Each wing of a delivery drone ends in a flat plywood plate, 3 thick. On the port side a fairing is wanted outside it that carries the red position light and covers the light's lead.

Datum: 3 below the wing's leading edge at the tip; y aft, z up, x outward from the plate's outer face; mm.
- Plate: from y −26 to 216; at most 34 above and 52 below the datum. Its corners, as (y, z), are (−26, 20), (−26, −11), (−9, −24), (210, −52) and (216, 34), rounded by 2.
- Two 3.4 holes in it, at y 35, z 3 and y 100, z 2, lead to 2.3 pilot holes, 9 deep, in the nylon wing tip.
- Light: 9 g, base 28 across, with a stem 10 across and 6 long. Its lead comes through the plate at y 138, z −1.
- It must come off to reach the lead.
- Knocks in handling, 20 m/s, rain, −10 to 40 °C.

Make 20 a year.

A shallow open shell does this job: light, and hollow for the lead. It is sintered in PA12, which takes knocks and needs no tool for 20 pieces.

The depth of 12 holds the light's 6 mm stem and leaves the lead room to turn. Walls are 1.2. The outline overlaps the plate by 2 to 5 round most of its front part, so a narrow gap stays open behind the rim, where rain can run out again. It ends at y 162, just behind the light, since nothing further aft needs covering. Corners are rounded by 5 and the outer edge is chamfered by 2.5, which still leaves a flat seat for the 28 mm base.

Two columns, 9 across, stand over the plate's holes and bear on the plate, so the screws cannot crush the shell. Each is bored to 6.4 down to a seat 3 thick. A 13 mm tapping screw then passes 3 of cap and 3 of plate and bites 7 into the wing.

The stem's hole is 10.3, with room for glue.

CAD program (CadQuery, mm):

```python
"""Tip cap port."""

import cadquery as cq

PLY = 3  # birch aircraft plywood
GLUE = 0.3  # bond line on a diameter
SPAN = 2600
TIP_X = 1285
TIP_CAP_OUTLINE = ((-28, 22), (-28, -12), (-10, -26), (100, -43), (162, -43), (158, 35))
TIP_CAP = SPAN / 2 - TIP_X - PLY
TIP_SCREWS = ((35, 3), (100, 2))
LIGHT_AT = (138, -1)
WALL = 1.2
M3_HOLE = 3.4


def rounds(points, diameter, length, start=0):
    """Cylinders that start at the points and run along +X."""
    return (
        cq.Workplane("YZ", origin=(start, 0, 0))
        .pushPoints(points)
        .circle(diameter / 2)
        .extrude(length)
    )


def make_tip_cap_port():
    cap = (
        cq.Workplane("YZ")
        .polyline(TIP_CAP_OUTLINE)
        .close()
        .extrude(TIP_CAP)
        .edges("|X")
        .fillet(5)
        .faces(">X")
        .edges()
        .chamfer(2.5)
        .faces("<X")
        .shell(-WALL)
    )
    return (
        cap.union(rounds(TIP_SCREWS, 9, TIP_CAP))
        .cut(rounds(TIP_SCREWS, M3_HOLE, TIP_CAP))
        .cut(rounds(TIP_SCREWS, 6.4, TIP_CAP, start=3))
        .cut(rounds([LIGHT_AT], 10 + GLUE, TIP_CAP))
    )


result = make_tip_cap_port()
```
